This post holds one end of the fixed axle on which both fingers of a motorized hand turn. It also takes all thrust along that axle. Ten a year.

Measure from the axle's centre line and from the post's face toward the fingers.
- Axle: 3.99 mm, hardened, with an M2 thread in its end. It enters 3.2 mm past that face, give or take 0.4 mm as shims are changed, and must slide out by hand. An M2 screw from behind draws it up with 1.2 kN, which presses a 6 mm shim against the face.
- Deck: top face 12 mm below the axle, 6.5 mm thick, with a round seat 4.8 mm across and 1.5 mm deep under the axle, 3 mm behind the face. A 3.2 mm hole goes on through it. The deck ends 4.5 mm ahead of the axle and 6.5 mm behind the face.

Loads at the axle: about 105 N along it, and 110 N lifting. The hand is used indoors.

Thrust along the axle bends the post at its foot: 105 N x 12 mm = 1.26 Nm. A block 8.5 mm wide and 6 mm thick, less its chamfers and the screw hole in its foot, has about 48 mm³ there, so the stress is 26 MPa. Milled 6061-T6 carries that easily, and the block stays within the deck's edges.

The axle's seat is reamed to 4 mm and is 3.6 mm deep, which leaves the 0.4 mm for thicker or thinner shims. Only a 2.2 mm hole goes on through the back, so the M2 screw has a shoulder to pull against. A small countersink leads the axle in.

Underneath, a 4.77 mm spigot, 1.2 mm long, centres the post in the deck. An M3 thread runs up through it, 7.5 mm deep. Its drilled end stops nearly 2 mm below the axle's seat. The upright and upper edges have 0.6 mm chamfers.

The part in CadQuery (millimetres):

```python
"""Far post. The finger axle's end slides into its seat, and is drawn up from behind.
The origin is on the axle's centre line, in the middle of the post's thickness: the face toward the fingers is at y = -3, and z points up."""

import cadquery as cq

SLIP = 0.03
EDGE = 0.2
CLEAR = {1.6: 1.8, 2: 2.2, 2.5: 2.7, 3: 3.2}
PITCH = {1.6: 0.35, 2: 0.4, 2.5: 0.45, 3: 0.5}
PILOT_UNDER, PILOT_PAST = 0.2, 0.55                             # a reamer's pilot hole is so much smaller, and deeper
DRILL_POINT = 0.3                                               # of its diameter
JOINT_BEARING = (4, 11, 4, 11, 0, 6.4)          # 694ZZ, static rating 350 N
AXLE_D = JOINT_BEARING[0]
SHIM_ROOM = 0.4                                                     # at both ends of the finger axle, for thicker or thinner shims
DECK_TOP = -12
POST_W = 8.5
POST_TOP = 4.5
POST_CHAMFER = 0.6
FAR_POST_T, FAR_LOCATOR_D, FAR_POST_TAP_L = 6, 4.8, 7.5     # the far post takes all thrust along the axle
LOCATOR_L = 1.2
AXLE_END_L = 3.2


def blind_hole(d, depth, pilot, past):
    """A hole along -z whose pilot goes on past it, and ends in the drill's point."""
    return (
        cq.Workplane("XZ")
        .polyline([
            (0, 0),
            (d / 2, 0),
            (d / 2, -depth),
            (pilot / 2, -depth),
            (pilot / 2, -depth - past),
            (0, -depth - past - DRILL_POINT * pilot),
        ])
        .close()
        .revolve(360, (0, 0, 0), (0, 1, 0))
    )


def tapped_hole(d, depth):
    return blind_hole(d, depth, d - PITCH[d], 2 * PITCH[d])


def reamed_hole(d, depth):
    return blind_hole(d, depth, round(d - PILOT_UNDER, 1), PILOT_PAST)


def post_blank(thickness, spigot_d, screw_d, tap_l):
    """A post with the spigot and the thread in its foot."""
    foot = cq.Workplane("XY", origin=(0, 0, DECK_TOP))
    thread = (
        tapped_hole(screw_d, tap_l)
        .rotate((0, 0, 0), (1, 0, 0), 180)
        .translate((0, 0, DECK_TOP - LOCATOR_L))
    )
    return (
        foot.box(POST_W, thickness, POST_TOP - DECK_TOP, centered=(True, True, False))
        .edges("|Z or >Z")
        .chamfer(POST_CHAMFER)
        .copyWorkplane(foot)
        .pushPoints([(0, 0)])
        .circle((spigot_d - SLIP) / 2)
        .extrude(-LOCATOR_L)
        .edges("<Z")
        .chamfer(EDGE)
        .cut(thread)
    )


blank = post_blank(FAR_POST_T, FAR_LOCATOR_D, 3, FAR_POST_TAP_L)
seat = (
    reamed_hole(AXLE_D, AXLE_END_L + SHIM_ROOM)
    .rotate((0, 0, 0), (1, 0, 0), 90)
    .translate((0, -FAR_POST_T / 2, 0))
)

result = (
    blank.cut(seat)
    .copyWorkplane(cq.Workplane("XZ", origin=(0, -FAR_POST_T / 2, 0)))
    .pushPoints([(0, 0)])
    .cskHole(CLEAR[2], AXLE_D + 2 * EDGE, 90)
)
```
